Each of a gripper's three fingers rides on one of these; 1,500 a year. With the jaw open, x runs outward from the gripper's axis, y left, z up from the running floor.
- Travel: 5.45 mm inward.
- Channel: 15 mm wide, floor ends at x 33.
- Hold-down plates: z 14.5 to 20, edges 4.5 mm from the middle.
- Fixed cover: edge at x 12.8, top at z 19.5.
- Driving rib: leans 40° toward the axis as it rises; faces cross z 14.5 at x 8.44 and 12.96. It starts at y −1.8 and joins its arm at y 3.5.
- Finger: seat at z 25, 4.96 mm cross tenon at x 28.5, 2 mm deep, M4 screws at x 21.5 and 35.5.
- Grease: enters at the outer end, at z 4.5, and runs to the driving rib; an M3 screw closes the way.
- Inductive switches: 0.5 mm below the floor at x 39 and 34.8. Both see the open jaw, neither the shut one.
Loads: 300 N outward at z 48.75; 1,420 N square to the rib. Greased, oil mist. Plain grinding wheels only.

The slide rubs on its sole, flanks and shoulders and carries a hook, so I choose 16MnCr5: milled, case hardened, ground where it runs, and thinly nickel plated against rust.

It is 14.94 mm wide, and its shoulders are 14.45 mm high, so it has 0.06 mm of play across and 0.05 mm under the plates. Above the shoulders the neck narrows to 8 mm. The neck begins at x 18.7; shut, that is 13.25, still 0.45 mm clear of the cover.

The inner end slopes at 40°. It has a 3 mm lip with a 3.5 mm groove behind it for the 3.46 mm rib. The lip stops 1.8 mm past the middle, so it overlaps the rib evenly, and the groove opens to that flank for a plain wheel. The lip's root has a 1 mm radius.

A foot reaches out to x 40, over both switches. Shut, it ends at 34.55, short of the middle of both. On top are the 5 mm cross slot and two M4 threads.

CAD program (build123d, mm):

```python
"""Jaw slide. z = 0 is the sole, which runs on the channel's floor."""

from math import cos, radians, sin, tan
from build123d import *

RAMP_ANGLE = 40  # from the axis
LEAD_IN = 0.5
PITCH = {3: 0.5, 4: 0.7, 5: 0.8}
DRILL_POINT = 140
BODY_H = 52.5
CHANNEL_W, FLOOR_Z = 15, 38
SLIDE_W, SLIDE_H, SLIDE_NOSE, SLIDE_END = CHANNEL_W - 0.06, 25, 14, 39
SHOULDER_H, GROOVE_TOP, NECK_W = BODY_H - FLOOR_Z - 0.05, 20.5, 8
NECK_END = 18.7  # when shut it clears the centre cover, wherever that lies on its screws
KEY_X, KEY_W, KEY_DEPTH = 28.5, 5, 2.2
FINGER_SCREW_PITCH = 14
FINGER_THREAD, FINGER_DRILL = 6.2, 7.8
FINGER_SCREWS_X = (KEY_X - FINGER_SCREW_PITCH / 2, KEY_X + FINGER_SCREW_PITCH / 2)
FOOT_END, FOOT_H, FOOT_CORNER, FOOT_SCREW_Z, NOTCH_X, NOTCH_TOP = 40, 7.5, 0.7, 4.5, 37, 12
FOOT_THREAD, FOOT_DRILL = 6, 20
RAMP_X = 4.5  # where the sloping end's plane meets the body's top
LIP, SLOT_BACK, HOOK_W = 3, 6.5, 3.6
SIDE_ROOM = 0.2
LIP_ROOT_R = 1
LIP_ROOT = HOOK_W / 2 + SIDE_ROOM + LIP_ROOT_R
ENTRY_X, ENTRY_W, ENTRY_DEPTH = 20, 3, 1  # a slot across the sole cuts the lip's lead-in
DOWN = (Align.CENTER, Align.CENTER, Align.MAX)
FAR = 100  # beyond every piece


def polar(r, angle, y=0):
    """The point r out along an angle, and y to the left of that line."""
    a = radians(angle)
    return r * cos(a) - y * sin(a), r * sin(a) + y * cos(a)


def side(angle, r, z, y=0):
    """A plane that faces outward at an angle round the body; its y is up."""
    return Plane((*polar(r, angle, y), z), x_dir=(*polar(0, angle, 1), 0), z_dir=(*polar(1, angle), 0))


def ramp(base_z, angle=0):
    """The sloping end of a slide, for a piece that stands at base_z: x across, y up the slope, z into the slide."""
    normal = (*polar(cos(radians(RAMP_ANGLE)), angle), sin(radians(RAMP_ANGLE)))
    return Plane((*polar(RAMP_X, angle), BODY_H - base_z), x_dir=(*polar(0, angle, 1), 0), z_dir=normal)


def hook_section(base_z, angle=0):
    """Square to the ramp's slope: x across, y into the slide."""
    slope = ramp(base_z, angle)
    return Plane(slope.origin, x_dir=slope.x_dir, z_dir=-slope.y_dir)


def point_length(d):
    return d / 2 / tan(radians(DRILL_POINT / 2))


def drilled(d, depth):
    """A blind hole with the drill's point, at the current locations."""
    Cylinder(d / 2, depth, align=DOWN, mode=Mode.SUBTRACT)
    with Locations((0, 0, -depth)):
        Cone(0, d / 2, point_length(d), align=DOWN, mode=Mode.SUBTRACT)


def tapped(size, thread, depth):
    """A blind thread and its core hole, at the current locations."""
    drilled(size - PITCH[size], depth)
    Cylinder(size / 2, thread, align=DOWN, mode=Mode.SUBTRACT)


with BuildPart() as slide:
    # Under the nose the shoulders end in a blunt toe, square to the ramp
    with BuildSketch(Plane.XZ):
        Polygon((0, 0), (FOOT_END - LEAD_IN, 0), (FOOT_END, LEAD_IN), (FOOT_END, FOOT_H), (NOTCH_X, FOOT_H), (NOTCH_X, NOTCH_TOP),
                (SLIDE_END, NOTCH_TOP), (SLIDE_END, SLIDE_H), (SLIDE_NOSE, SLIDE_H), (SLIDE_NOSE, SHOULDER_H),
                (0, SHOULDER_H - SLIDE_NOSE * tan(radians(RAMP_ANGLE))), align=None)
    extrude(amount=SLIDE_W / 2, both=True)
    # Bevels along the sole and at the foot's corners
    with BuildSketch(Plane.YZ):
        with GridLocations(SLIDE_W, 0, 2, 1):
            RegularPolygon(LEAD_IN, 4)
    extrude(amount=FOOT_END, mode=Mode.SUBTRACT)
    with BuildSketch():
        with Locations(*[(FOOT_END, way * SLIDE_W / 2) for way in (-1, 1)]):
            RegularPolygon(FOOT_CORNER, 4)
    extrude(amount=FOOT_H, mode=Mode.SUBTRACT)
    # The neck: grooves for the guide plates, and room to pass over the centre cover
    with BuildSketch(Plane.XY.offset(SHOULDER_H)):
        Rectangle(FAR, FAR)
        with Locations((NECK_END, 0)):
            Rectangle(FAR, NECK_W, align=(Align.MIN, Align.CENTER), mode=Mode.SUBTRACT)
    extrude(amount=GROOVE_TOP - SHOULDER_H, mode=Mode.SUBTRACT)
    # Sloping end: the lip stops short of one flank, and the round-cornered groove behind it opens to that side
    split(bisect_by=ramp(FLOOR_Z))
    with BuildSketch(hook_section(FLOOR_Z)):
        with Locations((HOOK_W / 2, 0)):
            Rectangle(SLIDE_W, SLOT_BACK, align=Align.MIN)
        with Locations((-LIP_ROOT, LIP)):
            RectangleRounded(SLIDE_W, SLOT_BACK - LIP, LIP_ROOT_R, align=Align.MIN)
    extrude(amount=FAR, both=True, mode=Mode.SUBTRACT)
    with Locations((ENTRY_X, 0)):
        Box(ENTRY_W, FAR, ENTRY_DEPTH, align=(Align.MIN, Align.CENTER, Align.MIN), mode=Mode.SUBTRACT)
    # Finger interface: a 5 mm cross slot between two M4 threads
    with Locations((KEY_X, 0, SLIDE_H)):
        Box(KEY_W, FAR, KEY_DEPTH, align=DOWN, mode=Mode.SUBTRACT)
    with Locations(*[(x, 0, SLIDE_H) for x in FINGER_SCREWS_X]):
        tapped(4, FINGER_THREAD, FINGER_DRILL)
    # Grease way from the foot into the groove behind the lip; an M3 screw closes it
    with Locations(side(0, FOOT_END, FOOT_SCREW_Z)):
        tapped(3, FOOT_THREAD, FOOT_DRILL)

result = slide.part
```
